In a robot joint, a thin rod runs back from the output through the hollow motor shaft and shows the joint's angle to a sensor. This part holds the sensor's magnet on the rod's end. Distances are from the motor shaft's end face.

- The rod is 3 mm in diameter and stands out 3.5 mm.
- The magnet is a disc, 6 mm in diameter and 2.5 mm thick. It must sit on the rod's axis.
- The sensor's board lies 9 mm out; the magnet's face should be 2 to 3 mm from it.
- The motor shaft turns at up to 3,000 rpm while the rod hardly moves. A wheel on it surrounds this space with a 12 mm bore.
- The magnet's field must not be disturbed.
- There is no load beyond its own weight. It stays dry, under a cover.
- Needed: 400 a year.

Steel would draw the field away from the sensor, so the cup is aluminium 6061. Every surface is round about one axis, which makes it a plain turned part, parted off the bar and faced. In its dry place it needs no coating.

One end has a 3.05 mm bore for the rod, the other a 6.05 mm pocket for the magnet. Both share the axis, and 0.05 mm of play leaves room for adhesive without letting the magnet sit off centre. The pocket is 2.5 mm deep, so the magnet ends flush.

The cup is 6 mm long. Set 0.5 mm off the spinning shaft, it holds the magnet's face 6.5 mm out, 2.5 mm from the board. Its 9 mm outside leaves 1.5 mm all round in the turning bore.

The part in FreeCAD (millimetres):

```python
"""Magnet cup. z = 0 is the end that takes the rod, 0.5 mm off the motor shaft's end face; z runs toward the sensor's board."""

import FreeCAD as App
import Part
from FreeCAD import Vector


def spun(points):
    """Revolves the outline (radius, z) about z."""
    corners = [Vector(r, 0, z) for r, z in points]
    face = Part.Face(Part.makePolygon(corners + corners[:1]))
    return face.revolve(Vector(0, 0, 0), Vector(0, 0, 1), 360)


points = [(1.525, 0), (4, 0), (4.5, 0.5), (4.5, 6), (3.025, 6), (3.025, 3.5), (1.525, 3.5)]

result = spun(points)
Part.show(result)
```
